- Job: carry one end of a sweeper's roller, which turns at 600 rpm, on an 8 mm steel arm.
- Bearings: two sealed 6004, 42 outside and 12 wide. Their outer faces stand 42 apart, the outer one level with the arm's outer face.
- Arm: a 52.3 hole for the housing, and four 6.6 holes on a 64 circle. Screws come from outside and reach 8 beyond the arm's inner face.
- Room, measured inward from the arm's inner face: 80 in diameter for the first 11, then 58 where a slotted plate passes: its slot is straight and 64 wide, and the arm's swing takes the housing up to 3 off the slot's middle. The roller begins at 50.
- Radial load: up to 600 N from belt, weight and floor. The outer rings stand still.
- Dust and wet all round.
- 400 a year, two a machine.

The outer rings don't turn against their load, so a light press of 0.02 mm holds them and aluminium will do. I turn the housing from 6061-T6 bar; everything but the screw holes is round.

The length is 42, with a 12 deep seat at each end and a 37 bore between. The shoulders so formed stand 18 apart and locate both rings. Round the seats the body is 52, leaving 5 of wall.

The last 8 of the body is the spigot: it enters the arm's hole with 0.3 of play and centres the roller, while the screws' clamping carries the load by friction. Behind it a flange of 76 lies against the arm's inner face. It is 9 thick, enough for the 8 of thread that the screws reach, and it ends before the slotted plate at 11. From there on only the 52 body continues, inside 58 with 3 to spare on each side.

The part in build123d (millimetres):

```python
"""Bearing housing. z = 0 is its end toward the roller, and z runs outward; the arm's inner face is at z = 34."""

import math
from build123d import *

BEARINGS = {6205: (25, 33.6, 52, 15), 6004: (20, 27, 42, 12)}  # bore, inner ring, outside, width
TIGHT = 0.02
ARM_T = 8
HOUSING_L = 42
HOUSING_D = 52
HOUSING_PCD = 64
HIGH = (Align.CENTER, Align.CENTER, Align.MAX)


def sin(a):
    return math.sin(math.radians(a))


def cos(a):
    return math.cos(math.radians(a))


def polar(r, a):
    return r * cos(a), r * sin(a)


def moved(points, du=0.0, dv=0.0):
    return [(u + du, v + dv) for u, v in points]


def on_circle(pcd, count, start=0, at=(0, 0)):
    return moved([polar(pcd / 2, start + 360 * k / count) for k in range(count)], *at)


def stepped(start, outside, inside=None, edge=0.5):
    """Half the section of a turned piece along z, its corners broken. Each step is (diameter, z where it ends), or also its own chamfer."""
    def run(steps):
        ends = [start] + [step[1] for step in steps]
        return [(Vector(step[0] / 2, z), (*step, edge)[2]) for step, a, b in zip(steps, ends, ends[1:]) for z in (a, b)]

    corners, points = run(outside) + run(inside or [(0, outside[-1][1])])[::-1], []
    for (a, _), (b, size), (c, _) in zip(corners[-1:] + corners, corners, corners[1:] + corners[:1]):
        size = min(size, (a - b).length, (c - b).length) if b.X and (b - a).cross(c - b).Z > 0 else 0
        points += [b + (a - b).normalized() * size, b + (c - b).normalized() * size] if size else [b]
    return Plane.XZ * Face(Wire.make_polygon([p for p, q in zip(points, points[1:] + points[:1]) if (p - q).length > 1e-6]))


def bores(d, depth, places):
    """Holes that go down from these places."""
    with Locations(*places):
        Cylinder(d / 2, depth, align=HIGH, mode=Mode.SUBTRACT)


def at_height(points, z):
    return [(u, v, z) for u, v in points]


SPINDLE_SEAT, HOUSING_FLANGE = BEARINGS[6004][3], HOUSING_L - ARM_T


def housing_section():
    return stepped(0, [(HOUSING_D, HOUSING_FLANGE - 9), (76, HOUSING_FLANGE), (HOUSING_D, HOUSING_L)], [(42 - TIGHT, SPINDLE_SEAT), (37, HOUSING_L - SPINDLE_SEAT), (42 - TIGHT, HOUSING_L)])


with BuildPart() as part:
    revolve(housing_section(), Axis.Z)
    bores(6, 9, at_height(on_circle(HOUSING_PCD, 4, 45), HOUSING_FLANGE))

result = part.part
```
